A flat spiral spring lies in a shallow pocket on the underside of a rope reel. This part keeps it there while the reel is handled, and later when a dealer changes the rope.

Heights are from the pocket wall's mouth, towards the reel. The wall is 70.5 mm across outside, 5.3 mm high, with its outer edge rounded at R1.2. Two opposite lugs stand out 0.6 mm from it, 5 mm wide, between heights 1.7 and 3.3. Midway between them the wall's thick end and the spring's hook stand out to radius 36.8, over 8.3 mm to either side.

The reel turns round a fixed foot, 27 mm across. The housing's floor is only 1.7 mm beyond the mouth, and nothing may rub on it. The spring pushes only lightly sideways. Dust and damp reach the part. Make it for 200,000 starters a year, one in each.

With 1.7 mm to the floor, the cover has to be thin. I use 0.5 mm galvanised steel, DX51D, which leaves 1.2 mm free and resists damp without a further coating. It is blanked, drawn into a shallow lid, trimmed and pierced.

The lid is 70.9 mm inside, a 0.2 mm gap all round the wall, and 5 mm deep, so it stops short of the reel's flange. Its inner corner is R1.2, which the draw needs and the wall's rounded edge accepts.

Two windows, 5.5 × 1.8 mm, snap over the lugs. The lugs reach 0.4 mm past the lid's inner face: hook one, then press the other home. A 17 mm notch clears the spring's hook and the wall's thick end. The 28 mm hole in the middle leaves half a millimetre round the fixed foot.

CAD program (CadQuery, mm):

```python
"""Spring cover."""

import math
import cadquery as cq

FINE_DRAFT = 0.6
PLAY = 0.25
SPRING_PLAY = 0.1
HOOK_PLAY = 0.2
REEL_WALL = 2.2
LUG_W = 5
LUG_Z = (1.7, 3.3)
REWIND = dict(t=0.5, w=5, eye=1.7, curl=180, hook=2, tail=10, angle=100,
              radii=[13.8, 13.9, 14.7, 16, 17.5, 19, 20.3, *(21.3 + 0.45 * k for k in range(26))])
COVER_HOLE_D, COVER_T, COVER_H, COVER_BEND_R = 28, 0.5, 5, 1.2  # the drawn lid that shuts the rewind spring in the reel


def lean(height, draft=FINE_DRAFT):
    return height * math.tan(math.radians(draft))


def stub_at(spring):
    return spring["radii"][-1] + spring["hook"]


def pocket_r(spring):
    return spring["radii"][-1] + spring["t"] / 2 + HOOK_PLAY


def wall_r(spring):
    return pocket_r(spring) + lean(spring["w"]) + REEL_WALL


COVER_R, COVER_WINDOW = wall_r(REWIND) + HOOK_PLAY, (LUG_W + 2 * PLAY, LUG_Z[1] - LUG_Z[0] + 2 * SPRING_PLAY)

notch = 2 * (stub_at(REWIND) * math.radians(REWIND["tail"]) + REWIND["hook"] + REWIND["t"])
cover = (
    cq.Workplane("XY", origin=(0, 0, -COVER_T))
    .circle(COVER_R + COVER_T)
    .extrude(COVER_H + COVER_T)
    .faces("<Z").edges().fillet(COVER_BEND_R + COVER_T)
    .faces(">Z").shell(-COVER_T)
    .faces("<Z").workplane().hole(COVER_HOLE_D)
)

# two windows snap over the reel's lugs, and a notch clears the spring's outer hook
windows = cq.Workplane("XY", origin=(0, 0, sum(LUG_Z) / 2)).box(3 * COVER_R, *COVER_WINDOW)
hook_notch = (
    cq.Workplane("XY", origin=(0, REWIND["radii"][-1], 0))
    .box(notch, COVER_R, 3 * COVER_H, centered=(True, False, True))
)

result = cover.cut(windows).cut(hook_notch)
```
